Ahead of its drive wheels, a household robot rolls on one small swivelling roller, which must turn freely without oil and leave no marks when the robot spins on the spot. The roller runs on a fixed steel pin of 3 mm, 10.5 mm above the floor, between two cheeks 20.4 mm apart. The fork leaves 11.4 mm ahead of and behind the pin, and nothing above hangs lower than 21.3 mm from the floor. It carries up to 10 N at 0.3 m/s, through dust, hair and water. 60,000 are made each year.

The pin's height sets the diameter at 21 mm. At 0.3 m/s that is about 270 rpm, and the bore slides on the pin at only 43 mm/s, which acetal on steel bears dry.

The roller is 19 mm long, with 0.7 mm of play at each cheek. It is barrel-shaped, falling from 10.5 mm radius at the crown to 7.8 at the ends. Only the crown touches a hard floor, so it scrubs little as the caster swivels; on carpet the flanks help to carry.

A solid barrel would cool slowly and sink. Both ends are cored out round a 6.2 mm hub, down to a 2 mm web in the middle. The mould parts at the crown. The bore is 3.12 mm at its waist and opens toward both ends, so two core pins can meet there.

The model, in FreeCAD:

```python
"""Caster roller, drawn on end: z runs along the pin, and the origin is the roller's middle, 10.5 mm above the floor in use."""

import math
import FreeCAD as App
import Part
from FreeCAD import Vector

DRAFT = 0.6
CASTER_ROLLER_D = 21
CASTER_ROLLER_W = 19
CASTER_PIN = 3


def taper(d, z0, z1, draft=DRAFT):
    """A round solid, true at z0 and narrowing toward z1."""
    height = abs(z1 - z0)
    r = d / 2
    way = Vector(0, 0, math.copysign(1, z1 - z0))
    return Part.makeCone(r, r - height * math.tan(math.radians(draft)), height, Vector(0, 0, z0), way)


def turned(profile):
    """A profile, drawn as (r, z), revolved about the upright through the origin."""
    return Part.Face(profile).revolve(Vector(0, 0, 0), Vector(0, 0, 1), 360)


def waisted(d, waist, z0, z1):
    """A bore that is d at its waist and opens both ways, for two core pins that meet there."""
    return [taper(d, waist, z0, -0.7), taper(d, waist, z1, -0.7)]


def barrel(r, half, end):
    low, high = Vector(end, 0, -half), Vector(end, 0, half)
    arc = Part.Arc(low, Vector(r, 0, 0), high).toShape()
    sides = Part.makePolygon([high, Vector(0, 0, half), Vector(0, 0, -half), low])
    return turned(Part.Wire([arc] + sides.Edges))


half = CASTER_ROLLER_W / 2
roller = barrel(CASTER_ROLLER_D / 2, half, 7.8)
for k in (1, -1):
    pocket = taper(13.4, k * half, k).cut(taper(6.2, k * half, k, -DRAFT))
    roller = roller.cut(pocket)
for bore in waisted(CASTER_PIN + 0.12, 0, -half, half):
    roller = roller.cut(bore)

result = roller
Part.show(result)
```
